Left half of the lever that feeds a hand plane's blade; its mirror image is fixed flat against it on the centre plane.

- Datum: the pivot, a 4 mm pin, 8.5 mm behind the 45° blade bed. The lever works in a slot 5.7 mm wide at its narrowest.
- Driven end: a nut on a horizontal axis 23 mm below the pivot. Its groove is 7.75 mm wide, on a 10 mm neck behind a 15 mm collar. The groove's centre moves from 4.4 mm ahead of the pivot to 9.4 mm behind it.
- Driving end: a window in the plate on the blade, 4.8 mm along the bed and 13 mm wide. The plate lies 10.5 to 12.4 mm from the pivot, square to the bed.
- The blade should move about half as far as the nut.
- Load on the whole lever: 250 N at the blade, 127 N at the nut; this half takes half.
- Yearly need: 20,000.

Two flat pressings make a forked lever without machining a slot. Each is stamped from 2.28 mm 16MnCr5 strip. The pair is welded, drilled 4.1 mm together for a running fit on the pin, and case hardened, since both ends rub.

Together they are 4.56 mm thick, which clears the 5.7 mm slot. Between 12 and 16.4 mm from the pivot the arm steps out by 5.2 mm. The fork is then 10.4 mm wide inside, round the 10 mm neck, and just under 15 mm outside, level with the collar.

The arms are 22.5 and 11.4 mm long, a ratio of 1.97. A round pad of 7.5 mm runs in the groove, and a rounded tip 4.6 mm across works in the 4.8 mm window, so both roll as the lever swings. The highest bending stress is at the root of the tip's arm: 125 N × 6.9 mm on a 5.4 × 2.28 mm section, about 80 MPa.

The part in OpenSCAD (millimetres):

```openscad
// Left yoke half.

$fn = 96;

BED_ANGLE = 45;
WIDTH = 61;
YOKE_T = 2.28;
YOKE_PIN_D = 4;
YOKE_HOLE = YOKE_PIN_D + 0.1; // running fit
FORK_ARM = 22.5;
TIP_ARM = 11.4;
PAD_D = 7.5;
TIP_D = 4.6;
HUB_D = 9;
// half widths of the arms
FORK_TAPER = [[0, 4], [FORK_ARM, 1.6]];
TIP_TAPER = [[0, 3.3], [TIP_ARM, 1.8]];
JOGGLE = [[-12, 0], [12, 0, 3.5 + YOKE_T], [16.4, 5.2, 3.5], [30, 5.2]]; // inner face of each half
eps = 0.01;

function reversed(list) = [for (i = [len(list) - 1 : -1 : 0]) list[i]];

function both_sides(half) = concat(half, [for (p = reversed(half)) [p[0], -p[1]]]);

function arc(center, radius, from, to, steps = 24) = [
    for (i = [0 : steps])
        let (a = from + (to - from) * i / steps)
        center + radius * [cos(a), sin(a)]
];

// One face of a bent strip, at a height above its line.
function bent_face(line, height) =
    let (
        start = line[0], b1 = line[1], b2 = line[2], end = line[3],
        angle = atan2(b2[1] - b1[1], b2[0] - b1[0]),
        c1 = [b1[0] - b1[2] * tan(angle / 2), b1[1] + b1[2]],
        c2 = [b2[0] + b2[2] * tan(angle / 2), b2[1] - b2[2]]
    )
    concat(
        [[start[0], start[1] + height]],
        arc(c1, b1[2] - height, -90, angle - 90),
        arc(c2, b2[2] + height, 90 + angle, 90),
        [[end[0], end[1] + height]]
    );

// A strip that is bent along a line in XZ.
module formed(line, thickness, width) {
    rotate([90, 0, 0])
        linear_extrude(height = width, center = true)
            polygon(concat(bent_face(line, 0), reversed(bent_face(line, thickness))));
}

// Hub, tip and fork pad, with the fork along +x.
module yoke_blank(height) {
    linear_extrude(height = height) {
        // fillets where the arms meet the hub and the pad
        offset(r = -1.5) offset(delta = 1.5) {
            circle(d = HUB_D);
            rotate(180 - BED_ANGLE) polygon(both_sides(TIP_TAPER));
            polygon(both_sides(FORK_TAPER));
            translate([FORK_ARM, 0]) circle(d = PAD_D);
        }
        rotate(180 - BED_ANGLE)
            translate([TIP_ARM, 0])
                intersection() {
                    circle(d = TIP_D);
                    square([2.6, TIP_D + 1], center = true);
                }
    }
}

module right_yoke_half() {
    difference() {
        intersection() {
            translate([0, 0, -eps]) yoke_blank(10);
            formed(JOGGLE, YOKE_T, WIDTH);
        }
        cylinder(d = YOKE_HOLE, h = 20, center = true);
    }
}

mirror([0, 0, 1]) right_yoke_half();
```
